As the first gear of a reduction, this part sits on the end of a stepper motor's stainless shaft and turns a 42-tooth wheel of module 0.5, shift −0.2 and 20° pressure angle at 3:1, on a 14.0 mm centre distance. Taking the wheel's front face as zero, the wheel reaches back to 5 mm, another wheel turns 0.5 mm in front, and the shaft's end stands at 6 mm with a 5.00 mm hole, 7.5 deep, in a nose 7.98 mm across. It passes an 8.5 mm hole at assembly, runs greased at 1,000 rpm with 0.36 N m, and sees 1.9 N m in a stall; yearly need 20,000.

A 3:1 ratio against 42 teeth gives 14 teeth. Below 17 a hob undercuts the root, and a shift of +0.2 is just enough to avoid that. It also balances the wheel's −0.2, so the centre distance stays at 14.0 mm. The tips are then 8.2 mm across and pass the 8.5 mm hole.

In a stall the tooth force is 1.9 / 0.0035 = 543 N. Over 5 mm of face, with a form factor near 3, the root sees about 650 MPa, so the steel is 16MnCr5, hobbed and case-hardened.

The teeth are 6 mm long, 1 mm more than the wheel, and end against the shaft. The stem is 7 mm long, knurled while soft and ground to 5.03 mm after hardening, for 0.03 mm of interference. I estimate that the press fit alone grips at least 1.8 N m when warm, which is ample for the duty but may slip in a stall, being 0.1 N m short. So the stem is pressed in with a high-strength retaining compound, with its activator on the stainless bore; the knurl's grooves hold it. At only 5 MPa over the 5.9 mm that grips, the compound adds 1.2 N m and brings the joint to 3.0 N m, against the stall's 1.9 N m. A relief at its shoulder lets the pinion seat square, and both ends have centres for grinding.

CAD program (build123d, mm):

```python
"""Motor pinion. The wheel's front face is at z = 24, and Z runs back toward the motor."""

import math
from build123d import *

LEAD_IN = 0.3
PRESSURE_ANGLE = 20
BACKLASH = 0.05  # off each tooth, which is hardened and not ground: 0.6 degrees at the output
MOTOR_PINION = (0.5, 14, 0.2)
SECOND_WHEEL_W = 6
OUTPUT_WHEEL_W = 8.5
MOTOR_PINION_W = 6
WHEEL_GAP = 0.5
DRIVE_PRESS = 0.03  # interference of a seat that carries torque without a key
STEM_D, STEM_L = 5, 7  # of the motor pinion, pressed into the rotor shaft
WASHER_T = 0.5
BUSH_TOP_AT = 8
CENTRE_D, CENTRE_SINK_D, CENTRE_DEPTH = 1.6, 2.5, 3
UNDERCUT_W, UNDERCUT_DEPTH = 0.8, 0.15  # grinding relief at a shoulder
GEARS_AT = BUSH_TOP_AT + WASHER_T
SECOND_WHEEL_AT = GEARS_AT + OUTPUT_WHEEL_W + WHEEL_GAP
FIRST_WHEEL_AT = SECOND_WHEEL_AT + SECOND_WHEEL_W + WHEEL_GAP
NOSE_AT = FIRST_WHEEL_AT + MOTOR_PINION_W


def polar(radius, angle):
    return radius * math.cos(math.radians(angle)), radius * math.sin(math.radians(angle))


def tip_d(gear):
    module, teeth, shift = gear
    return module * (teeth + 2 + 2 * shift)


def gear_outline(gear, tip):
    """Involute teeth with rounded roots; one tooth stands on +X."""
    module, teeth, shift = gear
    angle = math.radians(PRESSURE_ANGLE)
    base, root, corner = module * teeth / 2 * math.cos(angle), module * (teeth / 2 - 1.25 + shift), module / 6
    thick = module * (math.pi / 2 + 2 * shift * math.tan(angle)) - BACKLASH

    def half(radius):
        roll = math.acos(min(base / radius, 1))
        return math.degrees(thick / (module * teeth) + math.tan(angle) - angle - math.tan(roll) + roll)

    low = max(base, root + corner)
    radii = [low + (tip / 2 - low) * (k / 4) ** 1.5 for k in range(5)]
    if base > root + 1.5 * corner:
        radii.insert(0, root + corner)
    foot = half(radii[0]) + math.degrees(corner / root)
    with BuildSketch() as outline:
        with BuildLine():
            for k in range(teeth):
                at = 360 * k / teeth
                for side in (-1, 1):
                    Spline([polar(r, at + side * half(r)) for r in radii])
                    ends = [polar(root, at + side * foot), polar(radii[0], at + side * half(radii[0]))]
                    RadiusArc(*ends, side * 1.3 * corner)
                ThreePointArc([polar(tip / 2, at + side * half(tip / 2)) for side in (-1, 0, 1)])
                ThreePointArc([polar(root, at + a) for a in (foot, 180 / teeth, 360 / teeth - foot)])
        make_face()
    return outline.sketch


def turned(points):
    """A solid of revolution about Z, from its half section as (diameter, z)."""
    with BuildPart() as solid:
        with BuildSketch(Plane.XZ):
            Polygon([(d / 2, z) for d, z in points], align=None)
        revolve(axis=Axis.Z)
    return solid.part


MOTOR_PINION_SHAFT = (FIRST_WHEEL_AT, [
    (tip_d(MOTOR_PINION), NOSE_AT, False),
    (STEM_D + DRIVE_PRESS, NOSE_AT + STEM_L, True)])  # knurled before hardening, then ground; drawn plain. Pressed in with retaining compound, its activator on the bore


def shaft_profile(shaft, extra=0):
    """The outline as (diameter, z), chamfered at each free corner; extra is grinding stock on the diameter."""
    start, steps = shaft
    sizes = [0] + [d for d, _, _ in steps] + [0]
    points = []
    for k, (d, end, ground) in enumerate(steps):
        size, lead = d + extra * ground, LEAD_IN + extra * ground / 2
        points += [(d - 2 * LEAD_IN, start), (size, start + lead)] if sizes[k] < d - LEAD_IN else [(size, start)]
        points += [(size, end - lead), (d - 2 * LEAD_IN, end)] if sizes[k + 2] < d - LEAD_IN else [(size, end)]
        start = end
    return points


def undercuts(shaft):
    """The relief at each shoulder of a ground step, as (diameter of its floor, from, to)."""
    start, steps = shaft
    sizes = [0] + [d for d, _, _ in steps] + [0]
    grooves = []
    for k, (d, end, ground) in enumerate(steps):
        if ground and sizes[k] > d + LEAD_IN:
            grooves.append((d - 2 * UNDERCUT_DEPTH, start, start + UNDERCUT_W))
        if ground and sizes[k + 2] > d + LEAD_IN:
            grooves.append((d - 2 * UNDERCUT_DEPTH, end - UNDERCUT_W, end))
        start = end
    return grooves


def groove(d, start, end):
    return turned([(d, start), (d + 2, start), (d + 2, end), (d, end)])


def sink_depth(mouth, hole):
    """Of a centre's 60 degree cone."""
    return (mouth - hole) / 2 / math.tan(math.radians(30))


def centre_hole(mouth, way):
    depths = [(0, 0), (CENTRE_SINK_D, 0), (CENTRE_D, sink_depth(CENTRE_SINK_D, CENTRE_D)), (CENTRE_D, CENTRE_DEPTH), (0, CENTRE_DEPTH + 0.3 * CENTRE_D)]
    return turned([(d, mouth + way * z) for d, z in depths])


def shaft_blank(shaft):
    points = shaft_profile(shaft)
    with BuildPart() as blank:
        add(turned([(0, points[0][1]), *points, (0, points[-1][1])]))
        for relief in undercuts(shaft):
            add(groove(*relief), mode=Mode.SUBTRACT)
        add(centre_hole(points[0][1], 1), mode=Mode.SUBTRACT)
        add(centre_hole(points[-1][1], -1), mode=Mode.SUBTRACT)
    return blank.part


def tooth_gaps(gear, tip, start, end):
    """What the hob takes out of a blank."""
    with BuildPart() as gaps:
        with BuildSketch(Plane.XY.offset(start)):
            Circle(tip / 2 + 1)
            add(gear_outline(gear, tip + 0.1), mode=Mode.SUBTRACT)
        extrude(amount=end - start)
    return gaps.part


with BuildPart() as pinion:
    add(shaft_blank(MOTOR_PINION_SHAFT))
    add(tooth_gaps(MOTOR_PINION, tip_d(MOTOR_PINION), FIRST_WHEEL_AT, NOSE_AT), mode=Mode.SUBTRACT)

result = pinion.part
```
